An operator's screen stands on a post above a machine table. The box also holds the emergency stop button, so the post gets hit.

- Below and above, the part meets round stainless flanges, 80 mm across and 10 mm thick, each with a 32 mm hole in the middle. Their facing sides are 355 mm apart.
- Seven leads of 4 to 6 mm run from under the table into the box and should be hidden.
- The button sits 393 mm above the lower flange's upper side and 74 mm to one side of the post's axis. Allow for a blow of 300 N, pointing to the rear.
- The box should give by no more than 1 mm under it.
- Hands touch the post daily.

A run of 40 a year.

The leads want a hollow post, and so does stiffness. Round tube of 38 x 3 mm has a 32 mm bore, the same as the flanges' holes, so the leads meet no edge on their way up.

A blow of 300 N at 393 mm makes 118 N m at the lower weld. On a section of 2,680 mm³ that is 44 MPa, and the post bends by about 0.6 mm. The button's offset adds 22 N m of twist, only 4 MPa.

Polished 304 tube is bought to size. It bears daily handling without paint that could wear through, and it welds to the stainless flanges. The piece is sawn square to 355 mm and needs no holes, since the leads enter and leave at the ends.

CAD program (build123d, mm):

```python
"""Column."""

from build123d import *

CUT = Mode.SUBTRACT


class Block:
    """The room of a square piece: its lowest corner, which is its own origin, and its size."""

    def __init__(self, x, y, z, length, width, height):
        self.size, self.at = (length, width, height), Pos(x, y, z)
        self.x0, self.x, self.x1 = x, x + length / 2, x + length
        self.y0, self.y, self.y1 = y, y + width / 2, y + width
        self.z0, self.z, self.z1 = z, z + height / 2, z + height


TABLE = Block(0, 0, 605, 1340, 717, 15)
TOP = TABLE.z1
DESK = Block(728, 470, 995, 225, 110, 227)
COLUMN_D = 38
COLUMN_WALL = 3
COLLAR_T = 10

with BuildPart() as p:
    with BuildSketch():
        Circle(COLUMN_D / 2)
        Circle(COLUMN_D / 2 - COLUMN_WALL, mode=CUT)
    extrude(amount=DESK.z0 - TOP - 2 * COLLAR_T)

result = p.part
```
